All of a drone's battery current meets on this one conductor, the plus side of a 44.4 V bus: 250 A in hover and 680 A at full throttle, half from each end. Positions are from its centre, x across and y along.

Eight battery fuses are screwed on at x = ±12 and ±56, y = ±72, and ten load fuses at x = ±16, y = 0, ±21 and ±42. All use M5 screws from above. The load fuses' bodies hang down past the conductor. They are 17.7 mm wide and begin at x = ±24. Two 8 mm plastic bosses come up through it at y = ±47 on the centreline. The minus conductor lies 4.4 mm above. The box inside is 135 x 269 mm. It's closed and uncooled, and damp air gets in. Thirty a year.

The hanging fuse bodies draw the outline. They begin 24 mm out, so the spine is 44 mm wide and clears them by 2 mm. The outermost bodies end at y = 50.9 mm, and the crossheads start at 52. From each crosshead four tabs, 12 mm wide, reach out to the battery fuses.

It is 4 mm copper, cut flat by laser. The spine's narrowest place is where the boss hole and the last pair of screw holes overlap, with about 31 mm of width, or 124 mm². Half the current crosses there: 125 A in hover is 1 A/mm², and 340 A at full throttle 2.7 A/mm². That is modest for a closed box.

The 18 screw holes are tapped M5 straight into the plate, which gives five turns of thread and needs no nuts underneath. The boss holes are 8.6 mm. Tin plating keeps the contact faces sound in damp air.

The part in build123d (millimetres):

```python
"""Bus plate. Plus."""

import math
from build123d import *

ARM_ANGLES = [22.5 + 45 * k for k in range(8)]  # the drone's eight arms; each has one load fuse here
ESC_X = 138
ESC_Y = (25, 75)
FUSE_PITCH = 42
BUS_T = 4
PLUS_SPINE = 44
BUS_ARM = 12
BUS_CORNER = 2
BUS_X, ROW, CROSS_Y, PACK_Y = 16, 21, 58, 72  # the plus screws: five rows along the spine, and the packs' beyond each crosshead
PACK_X = 34
PACK_PLUS = 22
BOX_PLAY = 0.3
INSERTS = {3: (4, 5), 5: (6.4, 7)}
SPIGOT_Y = 47
SPIGOT_HOLE = 2 * (INSERTS[3][0] + BOX_PLAY)  # two bosses of the tray pass through the plus plate, and keep the minus plate's screws from it


def polar(r, angle):
    return r * math.cos(math.radians(angle)), r * math.sin(math.radians(angle))


def quartered(x, y):
    return [(x, y), (-x, y), (-x, -y), (x, -y)]


ESCS = [(math.copysign(ESC_X, x), math.copysign(ESC_Y[abs(y) > abs(x)], y)) for x, y in (polar(1, a) for a in ARM_ANGLES)]
FEEDS = [(math.copysign(1, x), math.copysign(ROW * (1 + ESC_Y.index(abs(y))), y)) for x, y in ESCS]  # side of the bus, y of the fuse
TAPS = [(side, 0) for side in (-1, 1)]
PACKS = [(side, end, out) for side, end in quartered(1, 1) for out in (-1, 1)]  # side, end, inner or outer
PLUS_TERMINALS, FUSE_POSTS = ([(side * (PACK_X + out * PACK_PLUS), end * (PACK_Y + reach)) for side, end, out in PACKS] + [(side * (BUS_X + reach), y) for side, y in FEEDS + TAPS]
                              for reach in (0, FUSE_PITCH))
SPIGOTS = [(0, -SPIGOT_Y), (0, SPIGOT_Y)]


def drill(d, points):
    """Through holes along z."""
    with Locations(*points):
        Hole(d / 2)


def bus_outline(spine, reach, tabs=()):
    """A spine along y with a crosshead at each end, and a tab from the crosshead to each of those screws."""
    with BuildSketch() as plan:
        Rectangle(spine, 2 * CROSS_Y)
        with Locations((0, -CROSS_Y), (0, CROSS_Y)):
            Rectangle(2 * reach + BUS_ARM, BUS_ARM)
        for x, y in tabs:
            with Locations((x, (y + math.copysign(CROSS_Y, y)) / 2)):
                Rectangle(BUS_ARM, abs(y) - CROSS_Y + BUS_ARM)
        fillet(plan.vertices(), BUS_CORNER)
    return plan.sketch


plan = bus_outline(PLUS_SPINE, PACK_X + PACK_PLUS, PLUS_TERMINALS[:len(PACKS)])
with BuildPart() as bus:
    extrude(plan, BUS_T, dir=(0, 0, 1))
    drill(SPIGOT_HOLE, SPIGOTS)
    drill(5, PLUS_TERMINALS)  # M5

result = bus.part
```
